This is the outer wall of the water jacket round a furnace pyrometer. It also carries the hose sockets and the mounting pad. Positions are measured forward from the jacket's rear face.

- Inside lies a stainless liner with 85.8 mm lands at 0-10 mm and 64-72 mm. Both ends must be watertight. An 8 mm notch in the rear land, in line with the water socket at 8.5 mm, lets the water past into the jacket.
- A flat cover seats across the rear face, so nothing may stand proud there.
- A collar of 91 mm bore surrounds the front from 67 mm on.
- Two water sockets with 7.9 mm spigots enter on one side, at 8.5 and 57 mm.
- A 40 × 40 mm pad, centred at 35 mm and 45° round from the sockets, holds the instrument against a 100 N push.
- Pressure: 6 bar at worst.
- A 50 N tug acts on a hose end 65 mm above the surface.
- The surroundings are at 180 °C and radiate heat.
- Yearly need: 1,000.

Pressure asks little of this wall. With an 86 mm bore and 2 mm thickness it carries 0.6 × 43/2 = 13 MPa at 6 bar. A harder duty is local: a hose tug puts 50 × 65 = 3,250 N·mm into the foot of a socket, and that weld on a thin wall is still to be tested.

The shell is turned from 304 stainless tube, which can be TIG welded to the liner, sockets and pad. At 90 mm outside it passes into the collar with 0.5 mm a side.

The two ends are welded differently. At the rear, a 1.5 mm chamfer inside the edge makes a groove for the weld, which can then be faced flush for the cover. The front end is square and stops at 70 mm, so 2 mm of the liner's land stands out for a fillet weld.

Two 8 mm holes locate the sockets' spigots. The outside is polished to reflect radiant heat.

The part in FreeCAD (millimetres):

```python
"""Jacket shell."""

import FreeCAD as App
import Part
from FreeCAD import Vector

JACKET_D = 90
SHELL_L = 70
SHELL_WALL = 2
SHELL_BORE = JACKET_D - 2 * SHELL_WALL
SHELL_V = 1.5
WATER_Z = (8.5, 57)
PORT_D = 8

shell = Part.makeCylinder(JACKET_D / 2, SHELL_L)
shell = shell.cut(Part.makeCylinder(SHELL_BORE / 2, SHELL_L))
shell = shell.cut(Part.makeCone(SHELL_BORE / 2 + SHELL_V, SHELL_BORE / 2, SHELL_V))

for z in WATER_Z:
    shell = shell.cut(Part.makeCylinder(PORT_D / 2, JACKET_D, Vector(0, 0, z), Vector(1, 0, 0)))

result = shell
Part.show(result)
```
